Behind the front cover of a mobile robot, one bracket has to hold a depth camera and a block of charging contacts in line with their openings. It stands on a steel floor plate, fixed by two M4 screws from below, 50 apart and 31 behind the face that carries both units. Over the floor plate, the contact block's axis is at 37 and the camera's at 95. Their M3 threads are 30 and 45 apart, and open to the rear. Two leads, 5.5 each, leave the contact block's back. The charger pushes on the contacts with up to 100 N. Swivelling castors leave 170 of width, and a plate above leaves 139 of height. Fifty are needed a year, for dry indoor use.

Two units on one upright face, screwed to a floor: an L does it with a single bend. I cut it by laser from 4.76 mm S235, bend it at an inner radius of 5 and zinc-plate it.

The foot is 45 long and the upright 112 high, which takes in the camera's screws. At 84 wide, the charger's 100 N at a lever of 37 bends the root with 3.7 N m on 317 mm³, about 12 MPa, so the contacts stay in place.

The M4 threads are cut in the foot itself. The plate gives them nearly seven turns, and no nut has to be held behind the camera. Both units are screwed on from behind through 3.4 holes, before the bracket goes in. A 16 mm hole on the contacts' axis passes both leads side by side.

The part in CadQuery (millimetres):

```python
"""Sensor bracket.

The face that carries both units is x = -327 and looks to -x. z = 0 is the ground; the floor plate's top, on which the foot stands, is z = 32.94.
"""

import cadquery as cq

PLATE_T = 4.76
FLOOR_T = 7.94
CLEAR = {2.5: 2.9, 3: 3.4, 4: 4.5, 5: 5.5, 6: 6.6, 8: 9}
FLOOR_Z = 25  # ground clearance
FLOOR_TOP = FLOOR_Z + FLOOR_T
WINDOW_Z = 128
DOCK_Z = 70
SENSOR_X, SENSOR_W, SENSOR_TOP, SENSOR_FOOT = -327, 84, 145, 45  # bracket of camera and contacts
BEND_R = 5  # inner radius

SENSOR_SCREWS = [(SENSOR_X + SENSOR_FOOT - 14, y) for y in (-25, 25)]
CAMERA_SCREWS = [(y, WINDOW_Z) for y in (-22.5, 22.5)]
CONTACT_SCREWS = [(y, DOCK_Z) for y in (-15, 15)]

foot_top = cq.Workplane("XY", origin=(0, 0, FLOOR_TOP + PLATE_T))
wall_rear = cq.Workplane("YZ", origin=(SENSOR_X + PLATE_T, 0, 0))

# bent sheet
bracket = (
    cq.Workplane("XZ")
    .polyline([
        (SENSOR_X, FLOOR_TOP),
        (SENSOR_X + SENSOR_FOOT, FLOOR_TOP),
        (SENSOR_X + SENSOR_FOOT, FLOOR_TOP + PLATE_T),
        (SENSOR_X + PLATE_T, FLOOR_TOP + PLATE_T),
        (SENSOR_X + PLATE_T, SENSOR_TOP),
        (SENSOR_X, SENSOR_TOP),
    ])
    .close()
    .extrude(SENSOR_W / 2, both=True)
)
bracket = bracket.edges(
    cq.selectors.NearestToPointSelector((SENSOR_X + PLATE_T, 0, FLOOR_TOP + PLATE_T))
).fillet(BEND_R)
bracket = bracket.edges(
    cq.selectors.NearestToPointSelector((SENSOR_X, 0, FLOOR_TOP))
).fillet(BEND_R + PLATE_T)

# holes
bracket = (
    bracket
    .copyWorkplane(foot_top).pushPoints(SENSOR_SCREWS).hole(4, PLATE_T)
    .copyWorkplane(wall_rear).pushPoints(CAMERA_SCREWS + CONTACT_SCREWS).hole(CLEAR[3], PLATE_T)
    .copyWorkplane(wall_rear).pushPoints([(0, DOCK_Z)]).hole(16, PLATE_T)
)

result = bracket
```
